Two of a toy quadcopter's four rotors turn anticlockwise, seen from above, and need this propeller, 200,000 a year; each must lift 0.32 N at 4,900 rpm with no more than 3.3 mN m, and run at up to 6,000 rpm. It sits on a spindle's plastic seat, which is 3.5 mm across at its top and 3.7 mm across 11 mm lower, with a flat 1.4 mm from the axis over the top 5 mm and a pilot hole for a 1.4 mm screw in its end. From the seat's top on the axis, a motor hood reaches to 6.3 mm below and 16.5 mm out, a guard comes within 72 mm of the axis at blade height, and the next rotor's axis is 166 mm away; walls and fingers will be hit.

A large disc needs the least power, so I take 135 mm. That leaves over 4 mm to the guard and 31 mm to the next disc.

Lifting 0.32 N over this disc takes a downwash of about 3 m/s. At 50 mm radius the blade is pitched 12.6 degrees, an advance of 70 mm a turn, or 5.7 m/s at 4,900 rpm, which leaves an angle of attack to lift with. The pitch falls from about 16 degrees near the root to 9.5 at the tip, and the chord from 19 to 11 mm.

PP is light and bends in a knock instead of breaking. It is injection moulded through the hub, so both blades fill alike and balance.

The hub clears the seat by 0.05 mm all round and takes the torque on the flat. One screw, sunk in the hub, holds it down. The blade's lowest corner stays about 3 mm above the hood.

CAD program (FreeCAD, mm):

```python
"""Propeller A. The rotor's axis is z, and heights are above the floor the toy stands on: the seat's top is at z = 70."""

import math
import FreeCAD as App
import Part
from FreeCAD import Vector

DRAFT = 0.8
PROP_D, HUB_D, HUB_BOTTOM, HUB_TOP, PROP_TIP_R = 135, 5.5, 59.3, 73.4, 3.5
BLADE = [(0, 5.5, 72.1, -5.5, 72.1, 0.3, 1.4), (6, 7, 72.7, -8, 69.9, 0.8, 1.3), (13.3, 7, 72.8, -13.2, 66.8, 1.4, 1.1), (30, 6.6, 72.9, -11.2, 68.1, 1.2, 0.9),
         (50, 6.2, 73, -8.6, 69.7, 0.9, 0.8), (68, 5.8, 73, -6.2, 71, 0.6, 0.8)]
BLADE_PLAN = [(0, 4.7), (5, 6.6), (66.3, 5.3), (PROP_D / 2, -5.6), (13.3, -12.7), (4.6, -5.4), (0, -4.7)]
BLADE_LAND = 0.7
MOUTH_D, MOUTH_DEPTH, MOUTH_LEAD_IN = 4.7, 0.6, 1.2  # the hub's mouth clears the gate's vestige on the seat
BUSH_FLANGE_T = 0.5
END_PLAY = 0.3
TOWER_TOP = 58.4
SEAT_Z = TOWER_TOP + BUSH_FLANGE_T + END_PLAY / 2
SEAT_D, SEAT_TOP, SEAT_FLAT, SEAT_FLAT_Z = 3.6, 70, 1.4, 65
CLEAR_D = 1.6
HEAD_ROOM_D = 3
SCREW_SEAT = 1
PLAY = 0.1


def post(x, y, d, tip, root, draft=DRAFT):
    """A boss, peg or cored hole: d across at its tip, and wider toward its root."""
    height = abs(root - tip)
    wide = d / 2 + height * math.tan(math.radians(draft))
    base, direction = Vector(x, y, tip), Vector(0, 0, 1 if root > tip else -1)
    if draft:
        return Part.makeCone(d / 2, wide, height, base, direction)
    return Part.makeCylinder(d / 2, height, base, direction)


def seat_form(play=0):
    """The propeller's seat and, with play, its socket in the hub: round, with a flat that carries the torque."""
    r = SEAT_D / 2 + play
    low, high = SEAT_FLAT_Z + 3 * play, SEAT_TOP + 1
    flat = SEAT_FLAT + play
    lean = (high - low) * math.tan(math.radians(DRAFT))
    outline = [(flat, low), (r + 1, low), (r + 1, high), (flat - lean, high), (flat, low)]
    profile = Part.Face(Part.makePolygon([Vector(-r - 1, y, z) for y, z in outline]))
    return post(0, 0, 2 * r - 0.1, SEAT_TOP, SEAT_Z, 0.55).cut(profile.extrude(Vector(2 * r + 2, 0, 0)))


def camber_line(row, rise=0, edge=0):
    """Leading edge, crown and trailing edge of a blade's section."""
    r, y0, z0, y1, z1, camber, _ = row
    return [Vector(r, y0, z0 + edge), Vector(r, (y0 + y1) / 2, (z0 + z1) / 2 + camber + rise), Vector(r, y1, z1 + edge)]


def aerofoil(row):
    top, under = (camber_line(row, s * row[-1] / 2, s * BLADE_LAND / 2) for s in (1, -1))
    return Part.Wire([Part.Arc(*top).toShape(), Part.LineSegment(top[2], under[2]).toShape(),
                      Part.Arc(*under[::-1]).toShape(), Part.LineSegment(under[0], top[0]).toShape()])


def blade_rows():
    """The blade's sections, with more of them between root and tip, so that the loft runs fair."""
    rows = BLADE[:3]
    for a, b in zip(BLADE[2:], BLADE[3:]):
        rows += [tuple((p + q) / 2 for p, q in zip(a, b)), b]
    return rows


def upright_edges(shape, x0, x1):
    """The edges along z that stand between x0 and x1."""
    return [e for e in shape.Edges if e.BoundBox.ZLength > 1 and x0 < e.CenterOfMass.x < x1]


def make_propeller_a():
    """Turns anticlockwise, seen from above."""
    corners = [Vector(x, y, HUB_BOTTOM) for x, y in BLADE_PLAN[::-1]]
    plan = Part.Face(Part.makePolygon(corners + corners[:1])).extrude(Vector(0, 0, HUB_TOP - HUB_BOTTOM + 2))
    plan = plan.makeFillet(PROP_TIP_R, upright_edges(plan, PROP_D / 4, PROP_D))
    plan = plan.makeFillet(2, upright_edges(plan, 1, PROP_D / 4))

    blade = Part.makeLoft([aerofoil(row) for row in blade_rows()], True, False, False, 8)
    blade = blade.common(plan).removeSplitter()

    propeller = post(0, 0, HUB_D, HUB_BOTTOM, HUB_TOP)
    propeller = propeller.multiFuse([blade, blade.rotated(Vector(0, 0, 0), Vector(0, 0, 1), 180)]).removeSplitter()

    mouth = HUB_BOTTOM + MOUTH_DEPTH
    for hollow in (
        seat_form(PLAY / 2),
        post(0, 0, HEAD_ROOM_D, SEAT_TOP + SCREW_SEAT, HUB_TOP + 1),
        post(0, 0, CLEAR_D, SEAT_TOP, HUB_TOP, 0),
        Part.makeCylinder(MOUTH_D / 2, MOUTH_DEPTH, Vector(0, 0, HUB_BOTTOM)),
        Part.makeCone(MOUTH_D / 2, SEAT_D / 2, MOUTH_LEAD_IN, Vector(0, 0, mouth)),
    ):
        propeller = propeller.cut(hollow)
    return propeller.removeSplitter()


result = make_propeller_a()
Part.show(result)
```
